Six M5 cap screws on a 58 mm circle hold a resin stator plate down on its hub, and this part spreads their load on top of the plate. Under each screw an aluminium sleeve, 8.5 mm across, lies flush with the plate's face and must be gripped over its whole end.

The hub's 44 mm sleeve stands 0.75 mm above that face. Midway between two screws, three insulated leads climb aslant out of the plate toward the shaft, within a strip 12 mm wide and inside 30 mm radius. They must not touch an edge.

A turning part passes 12.25 mm above the plate, and the screw heads are 5 mm high. Air inside the housing can be damp. Make 3,000 a year.

This is a flat part, so it is laser-cut from S235 sheet, tumbled to take the burr off and zinc plated against damp.

At 4 mm thick it leaves 3.25 mm between the screw heads and the turning part. Steel takes the heads without washers: 4 kN on the ring under an M5 head is about 120 MPa, half the yield.

The outside diameter is 72 mm, which covers each sleeve's end with 2.75 mm to spare. The bore is 44.4 mm and drops over the hub's sleeve with 0.4 mm play. Six 5.5 mm holes pass the screws.

For the leads there is a notch 16 mm wide, open to the bore and reaching 31.5 mm from the axis. It leaves 3.75 mm of metal to the nearest screw holes and a bridge of at least 4 mm outside, so the ring stays closed. The notch's corners are rounded to 3 mm.

CAD program (CadQuery, mm):

```python
"""Clamp ring."""

import cadquery as cq

CLEAR = {4: 4.5, 5: 5.5}
NOTCH_W, NOTCH_Y = 16, 31.5  # for the leads, in the clamp ring
FLANGE_R, SLEEVE_R, CLAMP_T, CLAMP_R, CLAMP_SCREWS = 36, 22, 4, 29, 6

notch = (
    cq.Workplane("XY")
    .rect(NOTCH_W, NOTCH_Y, centered=(True, False))
    .extrude(CLAMP_T)
)
screw_holes = (
    cq.Workplane("XY")
    .polarArray(CLAMP_R, 0, 360, CLAMP_SCREWS)
    .circle(CLEAR[5] / 2)
    .extrude(CLAMP_T)
)

ring = (
    cq.Workplane("XY")
    .circle(FLANGE_R)
    .circle(SLEEVE_R + 0.2)
    .extrude(CLAMP_T)
    .cut(notch)
    .edges("|Z")
    .filter(lambda e: e.Center().y > 1)
    .fillet(3)
    .cut(screw_holes)
)

result = ring
```
